- An upright between the wide left bay and the narrow right bay of a cabinet; it supports the top and both shelves, and one door hangs on its left face.
- Heights z from the bay floor, depths y from the front edge.
- Fits between bottom (z = 0) and top (z = 700). Both carry bolts at y = 69 and 311 for 15 x 13 mm cams, centred 34 mm from the panel, and 8 mm dowels at y = 101 and 279.
- The back passes behind it at y = 380, with screws at z = 100, 350 and 600.
- Shelf pins of 5 mm enter 7.5 mm from both bays: y = 37 and 343; z = 320.5, 352.5 and 384.5. Up to 84 N each.
- Hinge plate screws, left face: y = 37; z = 67, 99, 607 and 639; 15 mm deep.
- Front edge visible when the doors are open.
- Needed: 3,000 a year.

Both bays have their shelf pins at the same places, so one set of 5 mm holes goes right through and serves both. Two pins, 7.5 mm deep each, meet in 18 mm of board with 3 mm between them.

That thickness also takes the other fittings. The cam bores are 13.5 deep and leave 4.5 mm. The hinge screws' pilots are 15.5 deep and leave 2.5, so the narrow bay's face stays whole there.

I use MDF bought faced with white melamine, routed from the left face and then bored in both ends and the rear edge. The rear edge has three pilots, 2.5 x 15, for the back's screws.

The panel ends at y = 380, so that the back can run past it in one piece. The front is cut 1 mm short for a band.

CAD program (FreeCAD, mm):

```python
"""Divider, lying on its right face: x is the brief's height z, y its depth, and the left face is at z = 0."""

import FreeCAD as App
import Part
from FreeCAD import Vector

BAY_H = 700
BAY_D = 380
BOARD, TOP_T = 18, 23
BAND_T = 1
SHELF_Z = 350
SYSTEM, ROW = 32, 37  # pitch of the holes, and the row from the edge
PIN_D = 5
NOTCH_H = 5
PIN_Y = (ROW, BAY_D - ROW)
PIN_Z = SHELF_Z + NOTCH_H - PIN_D / 2
CAM_D, CAM_H, CAM_REACH = 15, 13, 34
CAM_Y = (ROW + SYSTEM, BAY_D - ROW - SYSTEM)
DOWEL_D, DOWEL_L, DOWEL_IN = 8, 30, 11
DOWEL_Y = (CAM_Y[0] + SYSTEM, CAM_Y[1] - SYSTEM)
BACK_SCREW_Z = (100, BAY_H / 2, BAY_H - 100)
DOOR_H = 740
HINGE_INSET = 100
DOOR_Z = BAY_H + TOP_T - DOOR_H / 2
HINGE_Z = (HINGE_INSET - DOOR_H / 2, DOOR_H / 2 - HINGE_INSET)
FIT = 0.2  # play of the bought cams in their bores
CAM_BORE = (CAM_D + FIT, CAM_H + 0.5)
BOLT_EDGE = (8, CAM_REACH - 4)
DOWEL_EDGE = (DOWEL_D, DOWEL_L - DOWEL_IN)
PILOT = (2.5, 15)
LONG_PILOT = (2.5, 15.5)


def drill(points, direction, diameter, depth):
    return [Part.makeCylinder(diameter / 2, depth, Vector(*p), direction) for p in points]


divider = Part.makeBox(BAY_H, BAY_D - BAND_T, BOARD, Vector(0, BAND_T, -BOARD))

# Holes in the face for the cams, two hinge plates and three shelf heights
down = Vector(0, 0, -1)
holes = drill([(x, y, 0) for x in (CAM_REACH, BAY_H - CAM_REACH) for y in CAM_Y], down, *CAM_BORE)
holes += drill(
    [(DOOR_Z + z + s * SYSTEM / 2, ROW, 0) for z in HINGE_Z for s in (-1, 1)], down, *LONG_PILOT
)
holes += drill([(PIN_Z + k * SYSTEM, y, 0) for y in PIN_Y for k in (-1, 0, 1)], down, PIN_D, BOARD)

# Holes in each end for two bolts and two dowels
for x, inward in ((0, Vector(1, 0, 0)), (BAY_H, Vector(-1, 0, 0))):
    holes += drill([(x, y, -BOARD / 2) for y in CAM_Y], inward, *BOLT_EDGE)
    holes += drill([(x, y, -BOARD / 2) for y in DOWEL_Y], inward, *DOWEL_EDGE)

# Pilot holes for the screws of the back
holes += drill([(z, BAY_D, -BOARD / 2) for z in BACK_SCREW_Z], Vector(0, -1, 0), *PILOT)

for hole in holes:
    divider = divider.cut(hole)

result = divider
Part.show(result)
```
